This link joins a robot's shoulder drive (J2) to its elbow drive (J3). Datum: J2's axis and output face, positive away from the shoulder.

- J3 is parallel, 710 mm away on the same side, its output face at -25 mm.
- J2 output: pilot 100 mm, eight M10 on 130 mm, 8 mm pin. J3: pilot 70 mm, eight M8 on 92 mm, 6 mm pin.
- Pressed seal rings need seats of 192.08 and 132.08 mm, 15 mm long.
- Drive rims, 264 and 200 mm across, end 14 mm past each output face.
- Ten leads pass through both axes, laid in from the far side, which a cover closes. They run in flanged cable sleeves, which need bores of 44 and 34 mm and two M3 threads each. An earth wire ends on the J2 hub under an M6 screw.
- Two 24 mm stop sleeves stand 147 mm from J2, square to radii at ±35° from the arm, with their feet 65 mm short of these radii and their axes at -3 mm; a 16 mm bumper pin stands 116 mm from J3, 16° off it.
- J2 peaks at 800 N m; a sleeve folds at 21 kN.
- 20 a year.

Leads that are laid in from one side ask for an open channel with a cover. I sand cast it in A356. A billet round this shape weighs about 55 kg, most of which would become chips, and twenty a year don't repay a die.

Floor and walls are 7 mm with 1.5° of draft. The eyes have radii of 106 and 87 mm, and the waist between them is 142 mm wide and 45 mm deep. Even without its cover, the waist sees only about 14 MPa of bending from 800 N m. A folding sleeve brakes the arm with 21 kN x 0.147 m = 3.1 kN m, which makes that about 54 MPa; A356 in T6 yields at about 165 MPa. The cover closes the section against twist, and the arm must not run without it. Elbow and forearm hang about 0.17 m to the shoulder's side of the waist, with their mass about 1 m from J2, so a folding sleeve also twists the waist with 3.1 kN x 0.17 m = 0.5 kN m. In the open channel that would be about 150 MPa of shear, and A356 yields in shear at about 95 MPa. Ten M6 screws hold it from behind, and two 8 mm dowels place it.

The hubs are 22 and 20 mm thick under their screw heads. On the drives' side a lug carries the stop sleeves, and a 16 mm rib ties it to both walls. Two low ribs across the waist carry bosses for the harness clips. Hubs, rim and sleeve seats are milled; the rest is painted as cast.

The model, in CadQuery:

```python
"""Upper arm. x runs from J2 to J3; z = 0 is the cover's seat, so J2's output face, the brief's datum, lies at z = -78."""

import math
import cadquery as cq

UPPER_ARM = 710  # J2 to J3
PITCH = {3: 0.5, 4: 0.7, 5: 0.8, 6: 1, 8: 1.25, 10: 1.5, 12: 1.75, 16: 2, 24: 3}
CLEAR = {3: 3.4, 4: 4.5, 5: 5.5, 6: 6.6, 8: 9, 10: 11, 16: 17.5}
SINK = {3: 6, 4: 8, 5: 10, 6: 11, 8: 14, 10: 18, 16: 28}
LEAD_IN = 0.8  # chamfer of every seat and spigot
SLIP = 0.04  # what a spigot is under its seat
TIGHT = 0.02  # what a dowel is pressed by
CENTRE = [(0, 0)]


def sin(angle):
    return math.sin(math.radians(angle))


def cos(angle):
    return math.cos(math.radians(angle))


def at_angles(pcd, angles):
    return [(pcd / 2 * cos(a), pcd / 2 * sin(a)) for a in angles]


def bolt_circle(pcd, count, start=0):
    return at_angles(pcd, [start + 360 * k / count for k in range(count)])


def top(z, on=cq.Plane.XY()):
    """The face at z that looks along the z of its frame."""
    return cq.Plane(on.origin + on.zDir * z, on.xDir, on.zDir)


def under(z, on=cq.Plane.XY()):
    """The face at z that looks the other way; its y is reversed."""
    return cq.Plane(on.origin + on.zDir * z, on.xDir, on.zDir * -1)


def radial(r, angle, z, x=0):
    """The face that looks outward from an upright axis at x."""
    return cq.Plane((x + r * cos(angle), r * sin(angle), z), (0, 0, 1), (cos(angle), sin(angle), 0))


def flipped(spots):
    return [(x, -y) for x, y in spots]


def drill(face, spots, d, depth):
    """Like holes that enter one face."""
    return cq.Workplane(face).pushPoints(spots).circle(d / 2).extrude(-depth)


def tap(face, spots, size, depth):
    """A blind thread has its core drilled three pitches deeper."""
    pitch = PITCH[size]
    return drill(face, spots, size, depth).union(drill(face, spots, size - pitch, depth + 3 * pitch))


def bore_seat(face, d, depth):
    """H7, with a lead-in."""
    lead_in = cq.Solid.makeCone(d / 2 + LEAD_IN, d / 2, LEAD_IN, face.origin, face.zDir * -1)
    return drill(face, CENTRE, d, depth).union(lead_in)


def zero_hole(face):
    """Each axis has one in both its links. Pins in the two stand in line at its zero, which finds the motor's turn; the encoder gives the rest"""
    return drill(face, CENTRE, 3, 4)


def panel(x0, x1, y0, y1, radius=2, inset=0):
    """A rectangle with round corners."""
    x0, x1, y0, y1 = x0 + inset, x1 - inset, y0 + inset, y1 - inset
    return cq.Sketch().polygon([(x0, y0), (x1, y0), (x1, y1), (x0, y1), (x0, y0)]).vertices().fillet(radius - inset)


CLIP_T = 1
CLIP_LINER = 1.8
CLIP_SCREW = 22.5
ARM_CLIP = 16


def clip_axis(bore):
    return bore / 2 + CLIP_LINER + CLIP_T


class Reducer:
    """The flange seats on z = 0; the output looks up, the hollow input shaft down."""

    def __init__(self, out_z, pilot, out_pcd, out_screw, dowel):
        self.out_z = out_z
        self.pilot = pilot
        self.out_pcd = out_pcd
        self.out_screw = out_screw
        self.dowel = dowel


CYCLOID_50 = Reducer(36, 100, 130, 10, 8)
CYCLOID_20 = Reducer(30, 70, 92, 8, 6)
BOLTS = 8  # on each flange and output
PILOT = 3  # length of a link's pilot


def output_bolts(r):
    return bolt_circle(r.out_pcd, BOLTS, 180 / BOLTS)


class Drive:
    """Heights are those of its reducer."""

    def __init__(self, reducer, rim, rim_from, rim_to, hub, hub_t, sleeve):
        self.reducer = reducer
        self.rim = rim  # diameter of the ring
        self.rim_from = rim_from
        self.rim_to = rim_to
        self.hub = hub  # over the wear ring of the next link, on which the seal runs
        self.hub_t = hub_t
        self.sleeve = sleeve


STOP_PIN, BUMPER, BUMPER_GAP = 16, (30, 32), 1  # the bumper's diameter and length
BUMPER_ANGLE = 164  # from the line of the upper arm
CRUSH_D = 24
CRUSH_LENGTH = 45
CRUSH_R, CRUSH_ANGLE = 147, 35  # from J2 to a sleeve's axis; from the lug to the block that it meets
J2_BLOCK = 40
J2_MOTOR = 125  # forward of upright


def bumper_radius(rim):
    return (rim + BUMPER[0]) / 2 + BUMPER_GAP


DRIVE_2 = Drive(CYCLOID_50, 264, 16, 50, 200, 22, 42)
DRIVE_3 = Drive(CYCLOID_20, 200, -1, 44, 140, 20, 32)
SLEEVE_FLANGE = 11
EARTH_AT = (0, 44)  # on the back of a hub
LINK_GAP = 1
WEAR_WALL, WEAR_TIGHT = 4, 0.08  # the wear rings are warmed and pressed on


def sleeve_screws(d):
    return at_angles(d.sleeve + SLEEVE_FLANGE + 2, (0, 180))


def ring_seat(d):
    return d.hub - 2 * WEAR_WALL + WEAR_TIGHT


def hub_outline(d):
    """The turned end of a link: pilot, face and the seat of the wear ring."""
    r, p, seat = d.reducer, (d.reducer.pilot - SLIP) / 2, ring_seat(d) / 2
    return [(0, r.out_z - PILOT), (p - LEAD_IN, r.out_z - PILOT), (p, r.out_z - PILOT + LEAD_IN), (p, r.out_z), (seat - LEAD_IN, r.out_z), (seat, r.out_z + LEAD_IN), (seat, d.rim_to + LINK_GAP)]


def hub(d, seat):
    outline = [*hub_outline(d), (0, d.rim_to + LINK_GAP)]
    return cq.Workplane("XZ", origin=seat.origin).polyline(outline).close().revolve(360, (0, 0, 0), (0, 1, 0))


def hub_back(d, seat):
    return top(d.reducer.out_z + d.hub_t, seat)


def hub_holes(d, seat, sunk=2):
    """Bolt circle, dowel and the seat of the cable sleeve; heads and flange bear on one spot face."""
    r, face = d.reducer, under(d.reducer.out_z, seat)
    return [
        drill(face, output_bolts(r), CLEAR[r.out_screw], d.hub_t + sunk),
        drill(top(sunk, hub_back(d, seat)), CENTRE, r.out_pcd + SINK[r.out_screw] + 2, sunk),
        tap(hub_back(d, seat), sleeve_screws(d), 3, 8),
        bore_seat(under(r.out_z - PILOT, seat), d.sleeve + 2, d.hub_t + PILOT),
        drill(face, [(r.out_pcd / 2, 0)], r.dowel - TIGHT, r.dowel),
    ]


def earth_hole(d, seat):
    return tap(hub_back(d, seat), [EARTH_AT], 6, 12)


DRAFT = 1.5


def taper(height, draft=DRAFT):
    return height * math.tan(math.radians(draft))


def drafted(outline, z, height, draft=DRAFT):
    """Draws an outline, a function of its inset, out from z; it narrows by the draft."""
    end = outline(taper(abs(height), draft)).moved(cq.Location((0, 0, height)))
    return cq.Workplane("XY", origin=(0, 0, z)).placeSketch(outline(0), end).loft()


BARREL_FACE = -134
ARM_FACE_Y = -232
ARM_R2, ARM_R3, ARM_WAIST = 106, 87, 71  # half widths
WAIST_FROM, WAIST_TO = 275, 535
ARM_SEAT_2 = cq.Plane((0, 0, ARM_FACE_Y - BARREL_FACE - DRIVE_2.rim_from), (1, 0, 0), (0, 0, 1))
ELBOW_FACE = -98
ARM_SEAT_3 = cq.Plane((UPPER_ARM, 0, ARM_FACE_Y - ELBOW_FACE - DRIVE_3.rim_from), (1, 0, 0), (0, 0, 1))
ARM_DEEP_2 = -(ARM_SEAT_2.origin.z + DRIVE_2.rim_to + LINK_GAP)
ARM_DEEP_3 = -(ARM_SEAT_3.origin.z + DRIVE_3.rim_to + LINK_GAP)
ARM_DEEP_WAIST, ARM_DEEP_END = 45, 64
ARM_WALL = 7
ARM_SCREWS = [(x, side * (64 if x < 200 else 57)) for x in range(160, 561, 100) for side in (-1, 1)]  # put in from behind
ARM_DOWELS = [(70, 78), (640, -63)]  # the cover finds them with a hole and a slot
ARM_JACKS, JACK_THREAD = [(244, 57), (544, -57)], 16  # two of the cover's screws, put in here from behind, push it off its dowels
ARM_BOSSES = ARM_SCREWS + ARM_DOWELS + ARM_JACKS
ARM_GRIP, ARM_DOWEL, ARM_BOSS = 30, 8, 10
ARM_RIBS = (310, 410)
HARNESS_Z = -12  # the bundle lies in a clip on each rib
CLIP_BOSSES, CLIP_FACE = [(x, -CLIP_SCREW) for x in ARM_RIBS], top(HARNESS_Z - clip_axis(ARM_CLIP))
BUMPER_BOSS = 38
BUMPER_DEEP = 26
BUMPER_FACE = cq.Plane(
    (UPPER_ARM + bumper_radius(DRIVE_3.rim) * cos(BUMPER_ANGLE), bumper_radius(DRIVE_3.rim) * sin(BUMPER_ANGLE), ARM_SEAT_3.origin.z + DRIVE_3.rim_to + 3),
    (cos(BUMPER_ANGLE), sin(BUMPER_ANGLE), 0),
    (0, 0, -1),
)
LUG_SPAN, LUG_RIB, LUG_RIB_TOP, LUG_STOCK = (140, 172), 16, -30, 3  # the lug of the J2 stop, and the rib that ties it to both walls
CRUSH_Z, CRUSH_BACK = (DRIVE_2.rim_from + DRIVE_2.rim_to) / 2, J2_BLOCK / 2 + CRUSH_LENGTH
LUG_FACE, LUG_FLAT = top(CRUSH_Z - CRUSH_D / 2 - 2, ARM_SEAT_2), CRUSH_D + 6  # its end, and the length of the flats on which the sleeves stand
CRUSH_FACES = [
    cq.Plane(
        (CRUSH_R * cos(CRUSH_ANGLE) + CRUSH_BACK * sin(CRUSH_ANGLE), side * (CRUSH_R * sin(CRUSH_ANGLE) - CRUSH_BACK * cos(CRUSH_ANGLE)), ARM_SEAT_2.origin.z + CRUSH_Z),
        (0, 0, 1),
        (-sin(CRUSH_ANGLE), side * cos(CRUSH_ANGLE), 0),
    )
    for side in (-1, 1)
]
CRUSH_HOLES = [tap(face, CENTRE, 6, 14) for face in CRUSH_FACES]
ARM_HOLES = [
    *hub_holes(DRIVE_2, ARM_SEAT_2),
    *hub_holes(DRIVE_3, ARM_SEAT_3),
    earth_hole(DRIVE_2, ARM_SEAT_2),
    tap(CLIP_FACE, CLIP_BOSSES, 6, 12),
    drill(top(0), ARM_SCREWS, CLEAR[6], ARM_GRIP + 1),
    drill(under(-ARM_DEEP_END), flipped(ARM_SCREWS), SINK[6], ARM_DEEP_END - ARM_GRIP),
    drill(top(0), ARM_DOWELS, ARM_DOWEL - TIGHT, ARM_DOWEL),
    drill(BUMPER_FACE, CENTRE, STOP_PIN - TIGHT, BUMPER_DEEP),
    drill(top(0), ARM_JACKS, 6, JACK_THREAD),
    drill(under(-ARM_DEEP_END), flipped(ARM_JACKS), SINK[6], ARM_DEEP_END - JACK_THREAD),
]
ARM_ZEROS = [zero_hole(radial(ARM_R2 - 1, J2_MOTOR, 5 - ARM_DEEP_2)), zero_hole(radial(ARM_R3 - 2, 270, 5 - ARM_DEEP_3, UPPER_ARM))]  # upper arm upright, elbow square


def arm_outline(inset=0):
    """Two eyes joined to a straight waist by hollow arcs."""
    w = ARM_WAIST - inset
    r2, r3 = ARM_R2 - inset, ARM_R3 - inset
    ends = []
    for centre, r, waist in ((0, r2, WAIST_FROM), (UPPER_ARM, r3, WAIST_TO)):
        run = waist - centre
        hollow = (run**2 + w**2 - r**2) / (2 * (r - w))
        ends.append((centre + run * r / (r + hollow), (w + hollow) * r / (r + hollow)))
    (x2, y2), (x3, y3) = ends
    outline = (
        cq.Workplane("XY")
        .moveTo(WAIST_FROM, w)
        .lineTo(WAIST_TO, w)
        .tangentArcPoint((x3, y3), relative=False)
        .threePointArc((UPPER_ARM + r3, 0), (x3, -y3))
        .tangentArcPoint((WAIST_TO, -w), relative=False)
        .lineTo(WAIST_FROM, -w)
        .tangentArcPoint((x2, -y2), relative=False)
        .threePointArc((-r2, 0), (x2, y2))
        .tangentArcPoint((WAIST_FROM, w), relative=False)
        .close()
    )
    return cq.Sketch().face(outline.val())


def arm_side(lift=0, reach=5):
    """The channel's floor, seen from the side."""
    a, b, c = lift - ARM_DEEP_2, lift - ARM_DEEP_WAIST, lift - ARM_DEEP_END
    run = WAIST_FROM - 110
    chord = math.hypot(run, a - b)
    middle = (WAIST_FROM - chord / 2, b + chord * (chord - run) / (2 * (a - b)))  # of the arc that leaves the waist level
    return (
        cq.Workplane("XZ")
        .moveTo(WAIST_FROM, b)
        .lineTo(WAIST_TO, b)
        .tangentArcPoint((680, c), relative=False)
        .lineTo(UPPER_ARM + 110, c)
        .lineTo(UPPER_ARM + 110, reach)
        .lineTo(-130, reach)
        .lineTo(-130, a)
        .lineTo(110, a)
        .threePointArc(middle, (WAIST_FROM, b))
        .close()
        .extrude(130, both=True)
    )


def lug_outline(inset=0):
    stock = LUG_STOCK - inset
    flank = [(x, (x * sin(CRUSH_ANGLE) - CRUSH_BACK + stock) / cos(CRUSH_ANGLE)) for x in (LUG_SPAN[0] + inset, LUG_SPAN[1] - inset)]
    corners = [*flipped(flank), *flank[::-1]]
    return cq.Sketch().polygon([*corners, corners[0]]).vertices().fillet(stock)


def arm_skin():
    skin = drafted(arm_outline, 0, -(ARM_DEEP_END + 1)).intersect(arm_side())
    r = ARM_R3 - taper(40) - 0.6
    eye = cq.Solid.makeCone(r - taper(ARM_DEEP_3 - 40), r, ARM_DEEP_3 - 40, cq.Vector(UPPER_ARM, 0, -ARM_DEEP_3))
    # the bumper's boss, run out into the eye
    height = 2 - ARM_DEEP_WAIST - BUMPER_FACE.origin.z
    wide = BUMPER_BOSS + 2 * taper(height)
    boss = (
        cq.Workplane(BUMPER_FACE)
        .pushPoints([(-BUMPER_BOSS / 2, 0)])
        .slot2D(2 * BUMPER_BOSS, BUMPER_BOSS)
        .workplane(offset=-height)
        .pushPoints([(-BUMPER_BOSS / 2, 0)])
        .slot2D(BUMPER_BOSS + wide, wide)
        .loft()
    )
    lug = drafted(lug_outline, LUG_FACE.origin.z, 2 - ARM_DEEP_WAIST - LUG_FACE.origin.z, -DRAFT)
    return skin.union(eye).union(boss).union(lug)


def arm_room():
    room = drafted(lambda inset: arm_outline(ARM_WALL + inset), 0, -ARM_DEEP_END).intersect(arm_side(ARM_WALL))
    # the floor of each eye
    floor_2 = hub_back(DRIVE_2, ARM_SEAT_2).origin.z + 2
    floor_3 = hub_back(DRIVE_3, ARM_SEAT_3).origin.z + 2
    room = room.cut(cq.Solid.makeCone(90 + 4, 90 - 6, 6, cq.Vector(0, 0, floor_2 - 6)))
    room = room.union(cq.Solid.makeCone(72, 72 + taper(40), 40, cq.Vector(UPPER_ARM, 0, floor_3)))
    for x, y in ARM_BOSSES:  # bosses, run out into the wall
        mid = y + math.copysign(ARM_BOSS, y)
        room = room.cut(drafted(lambda inset: panel(x - ARM_BOSS, x + ARM_BOSS, mid - 2 * ARM_BOSS, mid + 2 * ARM_BOSS, ARM_BOSS - 1, inset), 0, -ARM_DEEP_END, -DRAFT))
    rib_x = sum(LUG_SPAN) / 2
    room = room.cut(drafted(lambda inset: panel(rib_x - LUG_RIB / 2, rib_x + LUG_RIB / 2, -ARM_R2, ARM_R2, inset=inset), -ARM_DEEP_END, ARM_DEEP_END + LUG_RIB_TOP))
    for x in ARM_RIBS:
        room = room.cut(drafted(lambda inset: panel(x - 3.5, x + 3.5, -80, 80, inset=inset), -ARM_DEEP_WAIST, 20))
    high = ARM_DEEP_WAIST + CLIP_FACE.origin.z
    for x, y in CLIP_BOSSES:
        room = room.cut(cq.Solid.makeCone(8.5, 8.5 - taper(high), high, cq.Vector(x, y, -ARM_DEEP_WAIST)))
    return room


arm = arm_skin().union(hub(DRIVE_2, ARM_SEAT_2)).union(hub(DRIVE_3, ARM_SEAT_3)).cut(arm_room())
for face in CRUSH_FACES:
    flat = panel(-LUG_FLAT, LUG_FACE.origin.z + LUG_FLAT - face.origin.z, -LUG_FLAT, LUG_FLAT)
    arm = arm.cut(cq.Workplane(face).placeSketch(flat).extrude(2 * LUG_STOCK))
for holes in [*ARM_HOLES, *ARM_ZEROS, *CRUSH_HOLES]:
    arm = arm.cut(holes)

result = arm
```
